This member closes the left of a soldering robot's base and carries the left column. Measure x inward from its outer face, y back from the front fascia, z up from its underside. It fills y 53 to 564.5 and is 125 high.

- Column, on the outer face: M6 at y 482 and 544, z 20 and 106; 5 mm dowel at y 513, z 6; 4 mm pin at y 513, z 119.5. It brings 18 N m sideways.
- Deck 9.53 thick, flush on top, and floor 2.28 thick, flush below: edges at x 18.2, M4 at x 24, y 136, 294, 452. Deck pins, 4 mm: x 24, y 80 and 530.
- Feet: M8 at x 54, y 110 and 510, up to 430 N each.
- Cross tubes butt at x 30: M4 at y 99, 121, 429, 451, z 104.
- Both ends: M5 at x 20, z 40 and 86.
- Earth, on top of the part that reaches over the feet: M4 at x 56, y 470, for three ring terminals. Mask it and the pin holes when anodising: the pins earth the column.

We need 300 a year, and 300 mirrored.

Nearly every interface here runs along the length, so an extrusion gives most of them for the price of a die. Turned end for end, the same 6063 profile also makes the mirrored side.

Two T-slots at z 20 and 106 take the column's M6 nuts. They are 86 apart, so 18 N m pulls each row with 210 N. Rebates at x 18 sink deck and floor flush, on 8 mm ledges that hold the M4 threads.

The feet stand 24 inboard of the body, so the lower ledge runs on as an 8 mm sill to x 64. With 430 N on a foot and only 50 mm of sill working, the stress is 430 × 24 / 533 = 19 MPa. Between the ledges the body is hollow, mostly with 3 mm walls. Screw ports run the full length and are tapped M5 at both ends. The cross tubes' screws go in from outside through the upper slot. Dowel holes are reamed after sawing.

The part in CadQuery (millimetres):

```python
"""Left side."""

import cadquery as cq

FLOOR_T = 2.28
PLATE_10 = 9.53
PITCH = {2.5: 0.45, 3: 0.5, 4: 0.7, 5: 0.8, 6: 1, 8: 1.25}
CLEAR = {2.5: 2.9, 3: 3.4, 4: 4.5, 5: 5.5, 6: 6.6, 8: 9}
COUNTERBORE = {3: 6, 4: 7.5, 5: 9.5, 6: 11}
BASE_H = 125
SIDE_W = 30
SIDE_Y = (53, 564.5)
FOOT_U = 54
FOOT_Y = (110, 510)
SILL_U = 64
LEDGE_T = 8
DECK_T = PLATE_10
REBATE = 18
SLOT_Z, SLOT_MOUTH, SLOT_W, SLOT_LIP, SLOT_DEPTH = (20, 106), 8.2, 16.5, 3, 10
SIDE_PORT_U, SIDE_PORT_Z = 20, (40, 86)
LEDGE_U, LEDGE_Y = 24, (136, 294, 452)
CROSS_Y = (110, 440)
CROSS_PORT = 11
DOWEL_L = 14
DOWEL_OUT = 4.5
DECK_DOWEL_Y, LEFT_DIAMOND_Y = 80, 530
COLUMN_DOWEL = (513, 6)
COLUMN_DIAMOND = (513, 119.5)
SIDE_EARTH = (56, 470)


def dowel_holes(body, face, points, d, depth):
    """Reamed for ISO 2338 dowels, which are pressed in."""
    d_tight = d - 0.02
    return (
        body.copyWorkplane(face)
        .pushPoints(points)
        .cskHole(d_tight, d + 0.6, 90, depth)
        .copyWorkplane(face)
        .pushPoints(points)
        .hole(d_tight - 0.2, depth + 0.5)
    )


wall, ledge, inner = 3, LEDGE_T, SLOT_DEPTH + 3
length = SIDE_Y[1] - SIDE_Y[0]
low, high = SLOT_Z[0] + SLOT_W / 2 + wall, SLOT_Z[1] - SLOT_W / 2 - wall
floor, roof = FLOOR_T + ledge, BASE_H - DECK_T - ledge

front = cq.Workplane("XZ", origin=(0, SIDE_Y[0], 0))
rear = cq.Workplane("XZ", origin=(0, SIDE_Y[1], 0))

# profile with the sill that stands on the feet
side = (
    rear.polyline([
        (0, 0), (REBATE, 0), (REBATE, FLOOR_T), (SILL_U, FLOOR_T), (SILL_U, floor), (SIDE_W, floor),
        (SIDE_W, BASE_H - DECK_T), (REBATE, BASE_H - DECK_T), (REBATE, BASE_H), (0, BASE_H),
    ])
    .close()
    .extrude(length)
)
chamber = (
    rear.polyline([
        (inner, floor), (SIDE_W - wall, floor), (SIDE_W - wall, roof), (inner, roof),
        (inner, high), (wall, high), (wall, low), (inner, low),
    ])
    .close()
    .extrude(length)
    .edges("|Y")
    .fillet(1)
)
side = side.cut(chamber)

# slots for 8 mm T-nuts
side = side.cut(rear.pushPoints([(SLOT_DEPTH / 2, z) for z in SLOT_Z]).rect(SLOT_DEPTH, SLOT_MOUTH).extrude(length))
side = side.cut(
    rear.pushPoints([((SLOT_DEPTH + SLOT_LIP) / 2, z) for z in SLOT_Z]).rect(SLOT_DEPTH - SLOT_LIP, SLOT_W).extrude(length)
)

# screw ports at the core size of their thread, open toward the chamber
core = 5 - PITCH[5]
ports = [(SIDE_PORT_U, z) for z in SIDE_PORT_Z]
side = side.union(
    rear.pushPoints([(SIDE_PORT_U + 1.5, z) for z in SIDE_PORT_Z]).rect(12, 9).extrude(length).edges("|Y").fillet(2)
)
side = side.cut(rear.pushPoints(ports).circle(core / 2).extrude(length))
side = side.cut(rear.pushPoints([(SIDE_PORT_U - core, z) for z in SIDE_PORT_Z]).rect(2 * core, core / 2).extrude(length))

# M5 threads in both ends of the ports
side = side.cut(front.pushPoints(ports).circle(5 / 2).extrude(-14))
side = side.cut(rear.pushPoints(ports).circle(5 / 2).extrude(14))

# threads through the ledges and the sill
deck = cq.Workplane("XY", origin=(0, 0, BASE_H - DECK_T))
under = cq.Workplane("XY", origin=(0, 0, FLOOR_T))
sill = cq.Workplane("XY", origin=(0, 0, floor))
ledge_points = [(LEDGE_U, y) for y in LEDGE_Y]
side = side.cut(deck.pushPoints(ledge_points).circle(4 / 2).extrude(-(ledge + 1)))
side = side.cut(under.pushPoints(ledge_points).circle(4 / 2).extrude(ledge + 1))
side = side.cut(under.pushPoints([(FOOT_U, y) for y in FOOT_Y]).circle(8 / 2).extrude(ledge + 1))
side = side.cut(sill.pushPoints([SIDE_EARTH]).circle(4 / 2).extrude(-(ledge + 1)))

# screws into the cross members, with their heads inside the profile
cross = [(y + s * CROSS_PORT, SLOT_Z[1] - 2) for y in CROSS_Y for s in (-1, 1)]
side = side.cut(
    cq.Workplane("YZ", origin=(SIDE_W, 0, 0)).pushPoints(cross).circle(CLEAR[4] / 2).extrude(-(wall + 1))
)
side = side.cut(cq.Workplane("YZ").pushPoints(cross).circle(COUNTERBORE[4] / 2).extrude(SIDE_W - wall))

# dowels; the outside face has its local y pointing down
outside = cq.Workplane(cq.Plane(origin=(0, 0, 0), xDir=(0, 1, 0), normal=(-1, 0, 0)))
for (y, z), d in ((COLUMN_DOWEL, 5), (COLUMN_DIAMOND, 4)):
    side = dowel_holes(side, outside, [(y, -z)], d, DOWEL_L - DOWEL_OUT + 0.5)
side = dowel_holes(side, deck, [(LEDGE_U, y) for y in (DECK_DOWEL_Y, LEFT_DIAMOND_Y)], 4, ledge + 1)

result = side
```
